- Holds two batteries to the floor of a control box on a mower that works on 45° banks.
- Datum: floor, at the middle of the pair. Each battery is 151 x 98 x 95 mm high and weighs 3.7 kg. They stand end to end, 302 mm overall.
- M5 threads in the floor at 170 mm left and right of the datum.
- Terminals on top, 34 mm behind the middle line and 55 mm either side of each battery's centre.
- Box wall 55 mm ahead of the datum. Switchgear up to 76 mm high stands 1 mm behind the batteries.
- Load: three times the batteries' weight in any direction, 218 N. Constant vibration, so 3 mm of foam goes between.
- 500 a year.

The batteries must be held in all directions, but there is no room low down at front or rear. So everything comes from above: a hat-shaped strap, folded from 2 mm DC01 sheet, 30 mm wide.

Its top lies 3 mm above the batteries, for the foam. The two legs stand 3 mm off the outer ends and stop sideways movement. Over each battery the strap has a lip at front and rear, turned down 20 mm. These four lips hold the batteries fore and aft. They end 80 mm above the floor, over the switchgear, and stay 1 mm inside the front wall. The terminals are clear of the strap by 16 mm.

The feet reach out 22 mm, with 5.5 mm holes over the floor threads. If the batteries are thrown upward, each foot carries 109 N over a 14 mm lever, which bends it with 76 MPa. Two screws free both batteries.

The 2 mm top alone would be too weak. It spans 308 mm between the legs, and 218 N spread along it bends it with 218 x 308 / 16 = 4,200 N mm even if corners and middle share the load evenly. On a section of 30 x 2 mm that is 210 MPa, and DC01 can yield from 140 MPa. So a flat steel bar of 25 x 3 mm, 280 mm long, lies along the upper face of the top, stitch-welded at both edges. Even with no help from the corners (8,400 N mm), the top then sees 77 MPa, and the bare sheet at the bar's ends 73 MPa. The bar stops 14 mm short of each leg, which keeps it clear of the cables that dip over the strap's right end.

CAD program (build123d, mm):

```python
"""Battery strap. Its legs hold the batteries sideways, its four lips fore and aft."""

from math import atan2, cos, degrees, radians, sin, tan
from build123d import *

SIDES = (-1, 1)
SHEET = 2
BATTERY, BATTERY_XS, BATTERY_Y, STRAP_W, STRAP_FOOT, STRAP_LIP = (151, 98, 95), (-135, 16), 108, 30, 22, 20  # 12 V 12 Ah
PAD_T = 3
BAR_L, BAR_W, BAR_T = 280, 25, 3  # flat bar, stitch-welded along the top to stiffen it
STRAP_TOP = BATTERY[2] + PAD_T + SHEET
STRAP_HALF = (BATTERY_XS[1] - BATTERY_XS[0] + BATTERY[0]) / 2 + PAD_T + SHEET
STRAP_X = sum(BATTERY_XS) / 2
STRAP_SCREWS = [(STRAP_X + s * (STRAP_HALF + 14), BATTERY_Y) for s in SIDES]


def polar(r, angle, about=(0, 0)):
    return (about[0] + r * cos(radians(angle)), about[1] + r * sin(radians(angle)))


def folded(points, t, radii=None):
    """The section of a folded sheet that lies to the left of points; inside radii are t unless given."""
    ways = [degrees(atan2(b[1] - a[1], b[0] - a[0])) for a, b in zip(points, points[1:])]
    turns = [(b - a + 180) % 360 - 180 for a, b in zip(ways, ways[1:])]
    radii = radii or [t] * len(turns)
    other = [polar(t / cos(radians(turn / 2)), way + 90 + turn / 2, p) for p, way, turn in zip(points, ways[:1] + ways, [0, *turns, 0])]
    with BuildSketch(mode=Mode.PRIVATE) as sketch:
        with BuildLine():
            for line, outer in ((points, 1), (other, -1)):
                last = line[0]
                for corner, way, turn, inside in zip(line[1:], ways, turns, radii):
                    r = inside + t * (turn * outer > 0)
                    start, end = (polar(k * r * tan(radians(abs(turn) / 2)), a, corner) for k, a in ((-1, way), (1, way + turn)))
                    Line(last, start)
                    TangentArc(start, end, tangent=polar(1, way))
                    last = end
                Line(last, line[-1])
            Line(points[0], other[0])
            Line(points[-1], other[-1])
        make_face()
    return sketch.sketch


def holes(d, places, on=Plane.XY, span=(-20, 20)):
    extrude([on * Pos(p[0], p[1], span[0]) * Face(Wire.make_circle(d / 2)) for p in places], span[1] - span[0], dir=on.z_dir, mode=Mode.SUBTRACT)


def hat(half, height, foot):
    return folded([(half + foot, SHEET), (half, SHEET), (half, height), (-half, height), (-half, SHEET), (-half - foot, SHEET)], SHEET)


top, half = STRAP_TOP, BATTERY[1] / 2 + PAD_T + SHEET
lips = folded([(half, top - STRAP_LIP), (half, top), (-half, top), (-half, top - STRAP_LIP)], SHEET)
with BuildPart() as part:
    extrude(Plane.XZ * hat(STRAP_HALF, top, STRAP_FOOT), STRAP_W / 2, both=True)
    for x in BATTERY_XS:
        extrude(Plane.YZ.offset(x - STRAP_X) * lips, STRAP_W / 2, both=True)
    with Locations((0, 0, top + BAR_T / 2)):
        Box(BAR_L, BAR_W, BAR_T)
    holes(5.5, [(x - STRAP_X, 0) for x, _ in STRAP_SCREWS])

result = part.part
```
